This cantilever carries a printer's 2.6 N head on a steel rail, 9 x 6.5 x 200, with M3 screws every 20. From the belt pulley's axis and the belt's mid-plane, the rail's seat is 10 up, its centreline 3.5 right and its front end 186 forward; the belt's other wheel, 13 across, turns on an M3 axle 180 forward that needs 1 mm of adjustment each way; and the head, travelling 44 to 167 forward, hooks under the belt 5.4 below the axis. The root bolts to a carriage face 5 right of the mid-plane, which starts 17.5 forward and has a 3 mm dowel 14 below the axis, M3 screws 13 below at 13 forward and 13 back, 13 forward at axis height, and 22.5 back and 7.5 below; behind 18.5 back the carriage fills the space left of that face. A levelling screw presses down 42 back, at 4.5 up, through an ear of the carriage that overhangs the web from 38 back and 6 up. Yearly need: 300.

The rail needs a flat seat and the carriage an upright face, which is what an angle gives. Stock 30 x 15 x 3 in 6063 is sawn to 232 and milled, far less work than cutting it from solid.

The web keeps its full 30 at the root for the screws. Further out it is cut to 6, well above the head's hook. A lobe at the tip comes down again to hold the slotted axle hole. The flange stops 15 back, before the carriage body.

With the head right forward, 149 from the carriage, rail and angle bend by 2.6 x 149³ / (3 x 4.9 x 10⁷) = 0.06 mm. Most of that stiffness is the steel rail's, so it is screwed down at all ten holes.

The dowel hole is 3.1, a close pivot. The four screw holes are 3.8 for M3, so the arm can tilt under the levelling screw before they lock it.

The part in CadQuery (millimetres):

```python
"""Arm."""

import cadquery as cq

LOOSE_M3 = 3.8
MILL_R = 3.2
NEMA14_SQUARE = 26
MGN9_RAIL_W, MGN9_PITCH, MGN9_ACROSS = 9, 20, 15
BELT_PITCH = 2
Y_BELT_L = 392
GT2_16_TEETH = 16
PIN_D = 3
TAKE_UP = 1
SCREW_Y = 44
ARM_Y = 14
ANGLE_W, ANGLE_H, ANGLE_T = 15, 30, 3
WEB_OUT, ARM_TOP, ARM_TIP, ARM_BACK, FLANGE_BACK = 8, 10, -186, 46, 15
WEB_IN, ARM_UNDER, ARM_LOW = WEB_OUT - ANGLE_T, ARM_TOP - ANGLE_T, ARM_TOP - ANGLE_H
WEB_LOW, LOBE_LOW, LOBE_END, LOBE_RUN_OUT, ROOT_FRONT = 4, -5, -175, -151, -21.5
Y_IDLER_Y = -(Y_BELT_L - GT2_16_TEETH * BELT_PITCH) / 2
Y_RAIL_X = WEB_OUT - MGN9_RAIL_W / 2
Y_RAIL_HOLES = [ARM_TIP + (k + 0.5) * MGN9_PITCH for k in range(10)]
LIFT_BACK = 46
ARM_PIVOT = (0, -14)
EAR_W = 8
ARM_TAIL_TOP = 4.5
NUT_Y, Z_BLOCK_Z = SCREW_Y - ARM_Y, -7.5

Y_MOTOR_SQUARE = NEMA14_SQUARE / 2
ARM_SCREWS = [(-Y_MOTOR_SQUARE, 0), (NUT_Y - MGN9_ACROSS / 2, Z_BLOCK_Z)]
ANGLE_SECTION = [(WEB_OUT, ARM_TOP), (WEB_OUT - ANGLE_W, ARM_TOP), (WEB_OUT - ANGLE_W, ARM_UNDER), (WEB_IN, ARM_UNDER), (WEB_IN, ARM_LOW), (WEB_OUT, ARM_LOW)]
ARM_TAIL = LIFT_BACK - EAR_W - 3
# corners are (y, z) or (y, z, radius)
WEB_OUTLINE = [(ARM_TIP, ARM_TOP), (ARM_TIP, LOBE_LOW, 2), (LOBE_END, LOBE_LOW, 6), (LOBE_RUN_OUT, WEB_LOW, 12), (ROOT_FRONT, WEB_LOW, 7), (ROOT_FRONT, ARM_LOW, 6), (ARM_BACK, ARM_LOW),
               (ARM_BACK, ARM_TAIL_TOP), (ARM_TAIL, ARM_TAIL_TOP, MILL_R), (ARM_TAIL, ARM_TOP)]
IDLER_HOLE, FLANGE_R = 3.2, 2.5
ARM_MOTOR_HOLES = [(s * Y_MOTOR_SQUARE, -Y_MOTOR_SQUARE) for s in (-1, 1)]

angle = (
    cq.Workplane("XZ", origin=(0, ARM_BACK, 0))
    .polyline(ANGLE_SECTION).close()
    .extrude(ARM_BACK - ARM_TIP)
)

web = (
    cq.Workplane("YZ", origin=(WEB_OUT - ANGLE_W, 0, 0))
    .polyline([corner[:2] for corner in WEB_OUTLINE]).close()
    .extrude(ANGLE_W)
)
for y, z, *radius in WEB_OUTLINE:
    if radius:
        corner = cq.selectors.NearestToPointSelector((WEB_OUT - ANGLE_W / 2, y, z))
        web = web.edges("|X").edges(corner).fillet(radius[0])

flange_cut = (
    cq.Workplane("XY", origin=(WEB_OUT - ANGLE_W - 4, FLANGE_BACK, ARM_UNDER))
    .box(ANGLE_W - ANGLE_T + 4, ARM_BACK + 4 - FLANGE_BACK, ANGLE_T, centered=False)
    .edges("|Z").fillet(FLANGE_R)
)

idler_slot = (
    cq.Workplane("YZ", origin=(WEB_IN, 0, 0))
    .pushPoints([(Y_IDLER_Y, 0)])
    .slot2D(IDLER_HOLE + 2 * TAKE_UP, IDLER_HOLE)
    .extrude(ANGLE_T)
)
rail_taps = (
    cq.Workplane("XY", origin=(0, 0, ARM_UNDER))
    .pushPoints([(Y_RAIL_X, y) for y in Y_RAIL_HOLES])
    .circle(3 / 2)
    .extrude(ANGLE_T)
)
screw_holes = (
    cq.Workplane("YZ", origin=(WEB_IN, 0, 0))
    .pushPoints(ARM_MOTOR_HOLES + ARM_SCREWS)
    .circle(LOOSE_M3 / 2)
    .extrude(ANGLE_T)
)
pivot = (
    cq.Workplane("YZ", origin=(WEB_IN, 0, 0))
    .pushPoints([ARM_PIVOT])
    .circle((PIN_D + 0.1) / 2)
    .extrude(ANGLE_T)
)

arm = (
    angle.intersect(web)
    .cut(flange_cut)
    .cut(idler_slot)
    .cut(rail_taps)
    .cut(screw_holes)
    .cut(pivot)
)

result = arm
```
